For service under a lift table, a hinged strut holds up the empty platform, which presses on it with 1.8 kN straight down. Design the strut's body. It turns on a steel sleeve 18 mm in diameter between two lugs 31 mm apart. A separate head plate, welded to one side face, puts the bearing shoulders 700 mm from the hinge. Raised, the strut leans 20 degrees past upright against a backrest centred 60 mm from the hinge. Folded, it lies on a block 580 mm from the hinge. Both supports touch it 15 mm from the hinge's axis. A handle is welded on at 400 mm. It is lifted by hand, indoors; 30 a year.

Leaning 20 degrees, the strut is loaded in bending as well as compression: 1.8 kN x sin 20° = 620 N across its head. If the backrest alone takes that, the moment there is 620 N x 640 mm = 0.40 kN·m. A square tube of 30 x 30 x 3 mm has a section modulus of about 2,450 mm³ and so sees 160 MPa from this. The compression, 1.8 kN x cos 20° = 1.7 kN, adds 5 MPa. It comes in through the 8 mm head plate, 19 mm to one side of the tube's axis, and so also bends the tube sideways with 32 N·m, or 13 MPa. Together that is about 180 MPa, which S235 bears with its yield point of 235 MPa. The outside follows from the supports, 15 mm from the axis, and leaves 1 mm of play between the lugs.

The tube is sawn to 700 mm, from 15 mm beyond the hinge to 685 mm on the other side. It stops 15 mm short of the shoulders, so the head plate meets the platform and the sawn end doesn't. One cross hole of 18.2 mm takes the sleeve. It lies at the hinge, where the bending from the lean has run out and the 32 N·m sideways make only 29 MPa in the walls that the hole leaves.

The part in CadQuery (millimetres):

```python
"""Prop. Its origin is the hinge; it reaches toward -x."""

import cadquery as cq

POST_WALL = 3
PROP_L = 700
PROP_TUBE = 30
PROP_SHORT = 15
PROP_HOLE = 18.2


def tube_radius(wall):
    return 1.5 * wall


def tube(length, w, h, wall):
    """Rectangular tube along x, about the origin."""
    outer = cq.Workplane().box(length, w, h).edges("|X").fillet(tube_radius(wall))
    inner = (
        cq.Workplane()
        .box(length, w - 2 * wall, h - 2 * wall)
        .edges("|X")
        .fillet(tube_radius(wall) - wall)
    )
    return outer.cut(inner)


reach = PROP_L - PROP_SHORT
hole = cq.Workplane("XZ").circle(PROP_HOLE / 2).extrude(PROP_TUBE, both=True)

result = (
    tube(reach + PROP_TUBE / 2, PROP_TUBE, PROP_TUBE, POST_WALL)
    .translate(((PROP_TUBE / 2 - reach) / 2, 0, 0))
    .cut(hole)
)
```
